We need the roof of a robotic mower's charging station. It keeps rain off two live pins and a circuit board, and carries only its own weight.

Datum: on the ground at mid-width, y toward the mower's tail, mm.

- Plinth: level at z 105. Blocks beside it leave x ±101. Locating ribs inside the roof have outer faces at x ±97.4 and y -453.
- Tower wall: its mower-side face is at y -392 and reaches x ±96.9 at z 105 and ±92.9 at z 206. It stands inside the roof, and rain must not pass its edges.
- Fastening points: 3 mm lugs on the tower, upper faces at (±78, -409, 194), for 3.9 x 13 thread-forming screws from below.
- Pins: x ±30, z 128, ending at y -327.
- The parked mower's nose reaches z 172 at y -340 and z 184 at y -314.

It stands in sun and rain for years. Yearly need: 20,000.

Sun and rain point to ASA, injection moulded with 3 mm walls. The sides lean in by 2.3 degrees, which follows the tower's taper and lets the core out below. At the foot the roof is 100.6 to each side, just inside the blocks.

The top falls 10 mm over 138 mm toward the front, so water runs away from the pins. Its rear lip ends near y -315, about 12 mm past the pin tips. The side walls stop at y -377 and sweep up from z 181 to the lip, which leaves the mower's nose free.

A rib inside, 1.2 mm thick at its foot, laps the tower's edge from the mower's side, so rain meets a step instead of an open gap. Two bosses end on the lugs at z 194. Their 3.1 mm pilots are 12 mm deep, for the 10 mm of screw that passes the lug.

The model, in build123d:

```python
"""Hood. The roof over pins and board; it reaches over the mower's nose."""

import math
from build123d import *

CUT = Mode.SUBTRACT
DRAFT = 1.0
SIDES = (1, -1)
PILOT = 3.1
BOSS = 8.4


def tan(degrees):
    return math.tan(math.radians(degrees))


def paired(*spots):
    """Each spot, and its twin across the middle plane."""
    return [(side * x, *rest) for x, *rest in spots for side in (SIDES if x else (1,))]


def whole(half):
    """A symmetric outline from its right half, given from front to rear."""
    return [*half, *((-x, *rest) for x, *rest in reversed(half) if x)]


def oblong(width, length, radius=0.0, x=0.0, y=0.0):
    return [(x + i * width / 2, y + j * length / 2, radius) for i, j in ((1, -1), (1, 1), (-1, 1), (-1, -1))]


def outline(corners, grow=0.0, z=0.0):
    """A closed wire through corners (x, y, radius), grown outward."""
    spots = [Vector(c[0], c[1], z) for c in corners]
    turn = math.copysign(1, sum(a.cross(b).Z for a, b in zip(spots, spots[1:] + spots[:1])))
    runs = []
    for k, corner in enumerate(corners):
        a, b = (spots[k] - spots[k - 1]).normalized(), (spots[(k + 1) % len(spots)] - spots[k]).normalized()
        bend = math.atan2(a.cross(b).Z, a.dot(b))
        spot = spots[k] + Vector(a.Y + b.Y, -a.X - b.X) * (turn * grow / (1 + a.dot(b)))
        if len(corner) > 2 and corner[2]:
            radius = max(corner[2] + grow * math.copysign(1, bend * turn), 0.4)
            leg = radius * math.tan(abs(bend) / 2)
            runs.append((spot - a * leg, spot + (b - a).normalized() * radius * (1 / math.cos(bend / 2) - 1), spot + b * leg))
        else:
            runs.append((spot,))
    edges = []
    for run, following in zip(runs, runs[1:] + runs[:1]):
        if len(run) == 3:
            edges.append(Edge.make_three_point_arc(*run))
        if (following[0] - run[-1]).length > 1e-6:
            edges.append(Edge.make_line(run[-1], following[0]))
    return Wire(edges)


def prism(corners, z0, z1, draft=0.0, grow=0.0):
    """The outline at z0, drawn to z1. It narrows on the way by the draft, or widens if that is negative."""
    if not draft:
        return Solid.extrude(Face(outline(corners, grow, z0)), (0, 0, z1 - z0))
    return Solid.make_loft([outline(corners, grow, z0), outline(corners, grow - abs(z1 - z0) * tan(draft), z1)], ruled=True)


def across(corners, x0, x1, draft=0.0, grow=0.0):
    """A side view (y, z, radius) drawn along x."""
    return Plane.YZ * prism(corners, x0, x1, draft, grow)


def along(corners, y0, y1, draft=0.0, grow=0.0):
    """A front view (x, z, radius) drawn along y."""
    return Plane.XZ * prism(corners, -y0, -y1, draft, grow)


def turned(*corners):
    """A section (radius, z, corner radius) revolved about z."""
    return Solid.revolve(Plane.XZ * Face(outline(corners)), 360, Axis.Z)


def peg(diameter, z0, z1, draft=0.0):
    """A round boss or hole of that diameter at z0, narrowing toward z1."""
    return turned((0, z0), (diameter / 2, z0), (diameter / 2 - abs(z1 - z0) * tan(draft), z1), (0, z1))


def pilot(mouth, end, diameter=PILOT):
    """A cored pilot hole with a lead-in."""
    way = math.copysign(1, end - mouth)
    return turned((0, mouth), (diameter / 2 + 0.5, mouth), (diameter / 2, mouth + 0.7 * way), (diameter / 2 - abs(end - mouth) * tan(0.55), end), (0, end))


def one(shape):
    solids = shape.solids()
    return solids[0] if len(solids) == 1 else max(solids, key=lambda solid: solid.volume)


def top_of(skin, x, y):
    """The skin's highest point over x, y, and its normal there."""
    return max(skin.find_intersection_points(Axis((x, y, 0), (0, 0, 1))), key=lambda hit: hit[0].Z)


def up_to(boss, x, y, skin):
    """A boss that ends at this skin, on a face that lies as the skin does over x, y."""
    spot, normal = top_of(skin, x, y)
    return (Pos(x, y) * boss).split(Plane(spot, z_dir=normal), Keep.BOTTOM)


HOOD_X = 101
HOOD_Z = 105
HOOD_BLEND = 3
HOOD_SCREWS, EAR_Z = paired((78, -409)), 194
HOOD_WALL = 3.0
HOOD_PLAN = whole([(100.6, -456.3, 3), (100.6, -372), (96, -300)])
HOOD_TOP = ((-452, 206), (-314, 216))
HOOD_REAR = [(-377, HOOD_Z - 5), (-375.5, 181, 10), (-318, 205, 3), (-314, 218)]
TOWER_Y = -392
RAIN_RIB = whole([(92.5, HOOD_Z - 1), (88.5, 201, 3)])  # the hood's rib, which laps the tower's edge from behind


def hood_mass(depth):
    (y0, z0), (y1, z1) = HOOD_TOP
    front = HOOD_PLAN[0][1] + depth
    side = [(front - 0.1, HOOD_Z - depth - 1), (-290 + depth, HOOD_Z - depth - 1), (-290 + depth, z1 - depth + 24 * (z1 - z0) / (y1 - y0)), (y0 + depth, z0 - depth, 7 - depth)]
    plan = [(x, y - 12 if y < -450 else y + 20 if y > -310 else y) for x, y, *_ in HOOD_PLAN]
    return one(prism(plan, HOOD_Z - depth - 1, 230, 2.3, -depth) & across(side, -120, 120))


def behind_hood(grow=0.0):
    return across([*HOOD_REAR, (-314, 240), (-260, 240), (-260, HOOD_Z - 5)], -120, 120, grow=grow)


with BuildPart() as hood:
    add(hood_mass(0))
    fillet([edge for edge in hood.edges() if abs(edge.center().X) > 90 and (edge.center().Z > 200 or edge.center().Y < -450)], HOOD_BLEND)
    add([hood_mass(HOOD_WALL), behind_hood(), prism(oblong(300, 1000), 90, HOOD_Z)], mode=CUT)
    add(one((prism(oblong(2 * HOOD_X, 1.2, 0, 0, TOWER_Y + 1.9), HOOD_Z, 212, -0.5) & hood_mass(HOOD_WALL / 2)) - along(RAIN_RIB, TOWER_Y - 5, TOWER_Y + 8)))
    add([up_to(peg(BOSS - 0.6, EAR_Z, 220, -DRAFT), x, y, hood_mass(HOOD_WALL / 2)) for x, y in HOOD_SCREWS])
    add([Pos(x, y) * pilot(EAR_Z, EAR_Z + 12) for x, y in HOOD_SCREWS], mode=CUT)

result = hood.part
```
